Design the insulator between a live thermocouple wire and an earthed metal sleeve; it is also part of a vacuum wall. Heights are from the step inside the sleeve, on which it stands.

- Sleeve: 5.0 mm bore, mouth at 3.8 mm. It is brazed to steel at its foot, so its lowest 2 mm must be free to flex.
- Cap: 4.6 mm bore, rim at 9.5 mm, inner end face at 12.0 mm. A ring of 0.5 mm filler wire must be held just under the rim.
- Wire: 1.3 mm in diameter, on the axis, threaded through.

Allow 0.025 mm a side for metallising and 0.035 mm for braze. Insulation must be 100 MΩ at 500 V. Air presses on it with 2 N. It is brazed at 980 °C and baked at 450 °C, and no gas may be trapped. Yearly need: 10,000.

Alumina insulates, takes metallising and survives the furnace. The blank is pressed and fired; its diameters are then ground, because firing cannot hold a 0.035 mm braze gap.

The middle is 4.88 mm across, which with metallising fits the sleeve's bore. The lowest 2 mm is reduced to 4.48 mm, leaving 0.26 mm a side, so the sleeve is held only near its mouth. A notch 0.8 mm wide and 0.5 mm high across the foot vents that room.

The upper end is also 4.48 mm, for the cap. Its shoulder lies at 9.0 mm, 0.5 mm under the cap's rim, just the height of the filler ring. The length is 12.0 mm, so the cap rests on the end face. The two metallised bands stop 4.7 mm apart, and the ceramic between them stays bare.

The 1.6 mm bore gives the wire 0.15 mm a side: easy to thread, and a bent wire leans on ceramic. The outer edges of both ends are broken by 0.15 mm against chipping.

The model, in OpenSCAD:

```openscad
// Insulator.

$fn = 96;

SHELL_D = 5.6;
CAP_H = 5.2;
SEAL_H = 15.0;
SHELL_T = 0.3;
FILLER_D = 0.5;
BRAZE_GAP = 0.035;  // a side
METALLISING = 0.025;  // a side
CAP_BORE = 4.6;
CAP_LAP = 2.5;
FOOT_L = 2.0;
VENT_W = 0.8;
VENT_DEPTH = 0.5;
INSULATOR_BORE = 1.6;
INSULATOR_CHAMFER = 0.15;
INSULATOR_D = SHELL_D - 2 * (SHELL_T + BRAZE_GAP + METALLISING);
SPIGOT_D = CAP_BORE - 2 * (BRAZE_GAP + METALLISING);
INSULATOR_L = SEAL_H - CAP_H + CAP_LAP - SHELL_T;
SHOULDER_AT = INSULATOR_L - CAP_LAP - FILLER_D;
eps = 0.01;

// Half section, with the inner corners at the shoulders filleted
module insulator_profile() {
    offset(r = -INSULATOR_CHAMFER)
        offset(delta = INSULATOR_CHAMFER)
            polygon([
                [INSULATOR_BORE / 2, 0],
                [SPIGOT_D / 2 - INSULATOR_CHAMFER, 0],
                [SPIGOT_D / 2, INSULATOR_CHAMFER],
                [SPIGOT_D / 2, FOOT_L],
                [INSULATOR_D / 2, FOOT_L],
                [INSULATOR_D / 2, SHOULDER_AT],
                [SPIGOT_D / 2, SHOULDER_AT],
                [SPIGOT_D / 2, INSULATOR_L - INSULATOR_CHAMFER],
                [SPIGOT_D / 2 - INSULATOR_CHAMFER, INSULATOR_L],
                [INSULATOR_BORE / 2, INSULATOR_L]
            ]);
}

module insulator() {
    difference() {
        rotate_extrude()
            insulator_profile();

        // Vent across the foot
        translate([-INSULATOR_D / 2, -VENT_W / 2, -eps])
            cube([INSULATOR_D, VENT_W, VENT_DEPTH + eps]);
    }
}

insulator();
```
